A welding robot's base has a cable opening at the back, closed by a flat steel plate 268 mm wide and 128 mm high, and this piece keeps dust and splashes out of the joint to IP54. Measured from the middle of the plate's bottom edge, the opening is 234 mm wide and runs from 14 to 114 mm up, while M5 screws pass at 0, ±63 and ±126 mm across, at heights of 7 and 121 mm, with one more on each side at ±126 mm and 64 mm up. The plate is to sit 0.8 mm off the machined casting, it comes off for service, some grease and oil are about, and 4,000 are needed a year.

The joint is flat and wide, so a flat sheet gasket does the work without a groove in the casting. Nitrile rubber stands the grease. I take 1 mm sheet, which the 0.8 mm gap squeezes by 20%.

The outside follows the plate, 268 × 128 mm, and the window follows the opening, 234 × 100 mm with 8 mm corners. That leaves a band 14 mm wide above and below and 17 mm at the sides. The twelve holes are 5.5 mm, and the narrowest rubber beside them is 4.25 mm, so the seal is unbroken on both sides of every screw. The screws also keep the gasket in place.

At 4,000 a year a steel-rule die cuts outline, window and holes in one stroke. It is cheap to make and needs nothing more of the shape than round corners.

The part in CadQuery (millimetres):

```python
"""Panel gasket, flat on z = 0: x runs across and y up, from an origin 4 mm below the middle of the plate's bottom edge."""

import cadquery as cq

GASKET = 1
CLEARANCE = {3: 3.4, 4: 4.5, 5: 5.5, 6: 6.6, 8: 9, 10: 11, 12: 13.5, 16: 18}


def grid(us, vs):
    return [(u, v) for u in us for v in vs]


BOX_TOP = 136
PLATE_SCREWS = [*grid((-126, -63, 0, 63, 126), (11, BOX_TOP - 11)), *grid((-126, 126), (BOX_TOP / 2,))]


def oblong(u0, u1, v0, v1, r):
    return (
        cq.Sketch()
        .push([((u0 + u1) / 2, (v0 + v1) / 2)])
        .rect(u1 - u0, v1 - v0)
        .reset()
        .vertices()
        .fillet(r)
        .reset()
    )


PANEL_OUTLINE, BOX_MOUTH = oblong(-134, 134, 4, BOX_TOP - 4, 6), oblong(-117, 117, 18, BOX_TOP - 18, 8)

result = (
    cq.Workplane("XY")
    .placeSketch(PANEL_OUTLINE)
    .extrude(GASKET)
    .pushPoints(PLATE_SCREWS)
    .circle(CLEARANCE[5] / 2)
    .cutThruAll()
    .cut(cq.Workplane("XY").placeSketch(BOX_MOUTH).extrude(GASKET))
)
```
